- The mast of a mobile machine: a carriage with a long arm climbs it on two rails.
- Datum: the foot's top face and the mast's axis. A cap sits at 2,470 mm and carries the lift drive, which pulls down with up to 4.3 kN.
- Rails: one on each side, bases 150 mm apart. Steel strips, finished 3 to 10 mm thick, fill the gap to the mast.
- Rail screws: M5, 37 a side, pitch 60 mm, the first at 248 mm. They reach 11 mm past the rail's base.
- Moment: 1.6 kN m steady, 2.4 kN m at worst, entering up to 2.03 m above the foot.
- The tool, 1,360 mm ahead, may sink 5 mm at most through bending.
- Free space: 85 mm ahead of the axis, 90 mm behind.
- 60 a year, dusty foundry.

Sag decides this part, not strength. A square S235 tube of 140 x 140 x 5 mm has 7.9 million mm⁴. Under 1.6 kN m over 2.03 m it turns by 0.0020 rad, so the tool sinks 2.7 mm. At the worst moment the stress is about 23 MPa, the drive's pull included.

The 140 mm width leaves 5 mm for each rail strip, and 70 mm to front and back stays inside the free space. The 5 mm wall matters for the rail screws: strip and wall together give each M5 screw 10 mm of thread, which the strip alone could not.

The tube is sawn to 2,470 mm. Its 37 holes on each side are tapped after the strips are welded on, through strip and wall together, so that the threads line up. It needs no other machining.

The model, in build123d:

```python
"""Column."""

from collections import namedtuple
from build123d import *

DECK_TOP = 270
FOOT_T = 12
COLUMN, COLUMN_WALL, COLUMN_L = 140, 5, 2470
COLUMN_Z = DECK_TOP + FOOT_T
Rail = namedtuple("Rail", "w h holes end hole head sink top block_w body block_l steel_l pitch_l pitch_w thread deep")
RAIL_PITCH = 60
LIFT_RAIL = Rail(20, 17.5, 37, 20, 6, 9.5, 8.5, 30, 63, 42, 77.5, 50.5, 40, 53, 6, 10)  # size 20, flanged blocks
RAIL_Z = 510
X, Y, Z = Vector(1, 0, 0), Vector(0, 1, 0), Vector(0, 0, 1)
CUT = Mode.SUBTRACT


def on(x, y, z, up=Z, along=None):
    """A place whose own z points along up, and its own x along along."""
    return Location(Plane((x, y, z), x_dir=along or (Y if abs(up.X) > 0.99 else X), z_dir=up))


def rod(d, z0, z1, *places, mode=Mode.ADD):
    """A cylinder along the z of each place."""
    with Locations(*(places or [(0, 0)])):
        with Locations((0, 0, (z0 + z1) / 2)):
            Cylinder(d / 2, abs(z1 - z0), mode=mode)


def box_section(w, h, wall, long):
    """EN 10219 hollow section along z."""
    with BuildSketch() as section:
        RectangleRounded(w, h, 2 * wall)
        RectangleRounded(w - 2 * wall, h - 2 * wall, wall, mode=CUT)
    extrude(section.sketch, amount=long)


def holes(d, deep, *places):
    """Holes that go in along -z of each place, or up from the underside of a plate at each (x, y)."""
    rod(d, *((-deep, 0) if isinstance(places[0], Location) else (0, deep)), *places, mode=CUT)


RAIL_HOLE_Z = [RAIL_Z + LIFT_RAIL.end + k * RAIL_PITCH for k in range(LIFT_RAIL.holes)]

with BuildPart() as column:
    box_section(COLUMN, COLUMN, COLUMN_WALL, COLUMN_L)
    holes(5, COLUMN_WALL, *[on(0, side * COLUMN / 2, z - COLUMN_Z, Y * side) for side in (-1, 1) for z in RAIL_HOLE_Z])

result = column.part
```
